A wooden game piece, 7 to 10 mm thick, is set on edge on this support, which also spaces two guide plates in front of it and behind it. The datum is the centre of the top face of a metal bar, 5 mm thick, with a slot 94 x 10.7 mm, widened at its middle to a window 22 x 22 mm that lets the guide plates through, and M3 threads on 40 x 17 mm. The guide plates are 20 mm wide, reach 27 mm below the datum and are drawn together by two M4 screws at x = ±5 mm, 11 mm below it; each also thrusts with up to 58 N at 22.5 mm below. Moving jaws leave 5.5 mm of height above the bar, 28 mm either side of the centre, and 27.5 mm below the datum. The arm can press down with 20 N. Two are needed a year.

One dimension matters most: the gap between the guide plates. I make it the thickness of a single web, 10.4 mm, so the thickest piece has 0.4 mm and no spacers add up. White acetal is kind to the wood; milled from plate, web and tongue first, it needs no mould.

The flange on the bar is 50 mm long and 5 mm high, 0.5 mm under the jaws. It is H-shaped: ears 26 mm wide take four countersunk M3 screws, while the middle is only as wide as the web, so the plates reach right up to the top edge and bear there.

The web hangs 15 mm through the slot, with 0.15 mm each side. Below that only a tongue continues, 20 mm wide like the plates, down to 27 mm, to take their thrust. The corners between them are rounded 1.5 mm. Two 4.3 mm cross holes pass the plates' screws.

The part in FreeCAD (millimetres):

```python
"""Nest. The flange lies on the top bar at z = 0; the web hangs through its slot."""

import FreeCAD as App
import Part
from FreeCAD import Vector

CLEARANCE = {2.5: 2.9, 3: 3.4, 4: 4.5, 5: 5.5, 6: 6.6, 8: 9}  # ISO 273, medium
CLOSE = {4: 4.3, 5: 5.3}  # ISO 273, fine
FLAT_HEAD = {3: 6.72, 8: 16}  # ISO 10642, DIN 7991
COUNTERSINK = {3: FLAT_HEAD[3], 8: 17.2}  # the M8's is DIN 74 form B, medium
NEST_L, NEST_WEB, NEST_W, NEST_T, NEST_DROP = 50, 10.4, 26, 5, 15  # the web parts the forks: a piece is 7 to 10 thick
TONGUE_DROP, TONGUE_BLEND = 27, 1.5  # a tongue as wide as the forks carries the web on down between their tails
NEST_EAR, NEST_R, NEST_CHAMFER, NEST_SCREW_PITCH = 10, 3, 2, (40, 17)
FORK_W = 20
FORK_SCREW_PITCH = 10
FORK_SCREW_Z = 16


def grid(pitch):
    """The four places of a centred rectangular hole pattern."""
    return [(i * pitch[0] / 2, j * pitch[1] / 2) for i in (1, -1) for j in (-1, 1)]


def hanging_box(length, width, drop):
    """A box centred on the z axis, with its top at z = 0."""
    return Part.makeBox(length, width, drop, Vector(-length / 2, -width / 2, -drop))


def sink(d, depth, origin, direction):
    """A flat-bottomed hole from origin along direction."""
    return Part.makeCylinder(d / 2, depth, origin, direction)


def mouth(d, origin, direction):
    """A 90 degree countersink, d across."""
    return Part.makeCone(d / 2, 0, d / 2, origin, direction)


def countersunk(d, depth, origin, direction):
    return [sink(CLEARANCE[d], depth, origin, direction), mouth(COUNTERSINK[d], origin, direction)]


def nest_outline():
    """The H-shaped flange, as corners (x, y)."""
    quarter = [(NEST_L / 2, NEST_W / 2), (NEST_L / 2 - NEST_EAR, NEST_W / 2), (NEST_L / 2 - NEST_EAR, NEST_WEB / 2)]
    half = quarter + [(-x, y) for x, y in quarter[::-1]]
    return half + [(-x, -y) for x, y in half]


corners = [Vector(x, y, 0) for x, y in nest_outline()]
flange = Part.Face(Part.makePolygon(corners + corners[:1])).extrude(Vector(0, 0, NEST_T))
inner = [e for e in flange.Edges if len(e.Vertexes) == 2 and e.BoundBox.ZLength > NEST_T - 0.1 and abs(e.CenterOfMass.y) < NEST_WEB]
flange = flange.makeFillet(NEST_R, inner)

web = hanging_box(NEST_L, NEST_WEB, NEST_DROP)
ends = [e for e in web.Edges if abs(e.CenterOfMass.z + NEST_DROP) < 0.1 and abs(e.CenterOfMass.y) < 0.1]
web = web.makeChamfer(NEST_CHAMFER, ends)

tongue = hanging_box(FORK_W, NEST_WEB, TONGUE_DROP)
nest = flange.multiFuse([web, tongue]).removeSplitter()
roots = [
    e for e in nest.Edges
    if abs(e.CenterOfMass.z + NEST_DROP) < 0.1 and abs(abs(e.CenterOfMass.x) - FORK_W / 2) < 0.1
]
nest = nest.makeFillet(TONGUE_BLEND, roots)

holes = []
for x, y in grid(NEST_SCREW_PITCH):
    holes += countersunk(3, NEST_T, Vector(x, y, NEST_T), Vector(0, 0, -1))
for s in (1, -1):
    origin = Vector(s * FORK_SCREW_PITCH / 2, -NEST_WEB / 2, FORK_SCREW_Z - TONGUE_DROP)
    holes.append(sink(CLOSE[4], NEST_WEB, origin, Vector(0, 1, 0)))

result = nest.cut(holes)
Part.show(result)
```
